The last gear of a toy rover's drive must turn its output shaft in normal use, yet let go at about 115 N mm when a child holds the wheel, and take up again by itself. It has 40 teeth of module 0.5, meshes with a 24-tooth gear, 2.3 mm wide, at 16 mm centres, and runs greased between two walls 3.1 mm apart. The shaft offers it a cam of 4.2 mm radius and 2.9 mm length, with twelve 90° notches 0.27 mm deep and 0.25 mm wide at their floor; 200,000 gears are needed a year.

A separate spring and plate would add pieces to every output, so the gear is its own slip clutch. Acetal is springy enough for that, and one moulding does it all.

Two leaves, each 1 mm thick, cross the inside of the toothed ring on either side of the cam. Each has a nose in its middle that lies in a notch. To slip, the shaft must push both leaves 0.27 mm outward up the 45° flanks. I estimate that at 115 N mm, with 45 MPa in the leaves, and both are to be tested.

Two stiff fingers at right angles to the noses reach in to 0.075 mm from the cam. They centre the gear, so the teeth keep their depth while the leaves flex.

Teeth and leaves are 2.3 mm wide. A ring just inside the teeth stands out to 2.9 mm and takes the thrust, which keeps the leaves off the walls. The gate sits on a finger, which lies back from that ring.

The part in build123d (millimetres):

```python
"""Output gear."""

import math
from functools import cache
from build123d import *

GAP = 0.1  # from the cam to the leaves, and from the window's edge to the thrust ring
MODULE = 0.5
OUTPUT_TEETH = 40
BACKLASH = 0.1
PRESSURE = 20
TRANSFER_FACE = 2.3
TRANSFER_L = 2.9
SHEET = 1.2
CHAMFER = 0.3
JOURNAL_PLAY = 0.075
CAM_R = 4.2
CLUTCH_LIFT = 0.27
CLUTCH_LEAF = 1
CLUTCH_R = 8.2


def teeth(count, module, shift=0):
    """An involute spur gear's outline, with a tooth on +x."""
    pressure, pitch = math.radians(PRESSURE), module * count / 2
    base, root = pitch * math.cos(pressure), pitch - module * (1.25 - shift)
    tip, start = pitch + module * (shift + (0.9 if shift > 0 else 1)), max(base, root)
    involute = lambda angle: math.tan(angle) - angle
    half = lambda r: (math.pi / 2 + 2 * shift * math.tan(pressure) - BACKLASH) / count + involute(pressure) - involute(math.acos(base / max(r, base)))
    point = lambda r, k, side: (r * math.cos(a := 2 * math.pi * k / count + side * half(r)), r * math.sin(a))
    edges = []
    for k in range(count):
        for side in (-1, 1):
            edges.append(Edge.make_three_point_arc(*(point(r, k, side) for r in (start, (start + tip) / 2, tip))))
            if start > root:
                edges.append(Edge.make_line(point(root, k, side), point(start, k, side)))
        edges += [Edge.make_line(point(tip, k, -1), point(tip, k, 1)), Edge.make_line(point(root, k, 1), point(root, k + 1, -1))]
    with BuildSketch() as outline:
        add(Face(Wire(edges)))
    return outline.sketch


def cam_notch(width):
    """A 90 degree wedge that points from +y into the cam's rim; it has this width at its tip."""
    tip, reach = CAM_R - CLUTCH_LIFT, CLUTCH_LIFT + CLUTCH_LEAF / 2
    return (-width / 2, tip), (width / 2, tip), (width / 2 + reach, tip + reach), (-width / 2 - reach, tip + reach)


@cache
def make_output_gear():
    """A slip clutch: two leaves across its ring press their noses into the notches of the output shaft, on which two fingers centre it."""
    leaf, finger = CAM_R + GAP, CAM_R + GAP - SHEET
    with BuildSketch() as window:
        Circle(CLUTCH_R)
        with GridLocations(1, 2 * leaf + CLUTCH_LEAF, 1, 2):
            Rectangle(2 * CLUTCH_R, CLUTCH_LEAF, mode=Mode.SUBTRACT)
        Rectangle(2 * CLUTCH_R, 2 * finger, mode=Mode.SUBTRACT)
        fillet(window.vertices(), CHAMFER)
        Circle(CAM_R + JOURNAL_PLAY)
        Rectangle(2 * (finger + 0.2), 2 * leaf)
        with PolarLocations(0, 2):
            Polygon(*cam_notch(0.3), align=None, mode=Mode.SUBTRACT)
    with BuildPart() as piece:
        Cylinder(CLUTCH_R + 1, TRANSFER_L)
        Cylinder(CLUTCH_R + GAP, TRANSFER_L, mode=Mode.SUBTRACT)
        extrude(teeth(OUTPUT_TEETH, MODULE), TRANSFER_FACE / 2, both=True)
        extrude(window.sketch, TRANSFER_L, both=True, mode=Mode.SUBTRACT)
    return piece.part


result = make_output_gear()
```
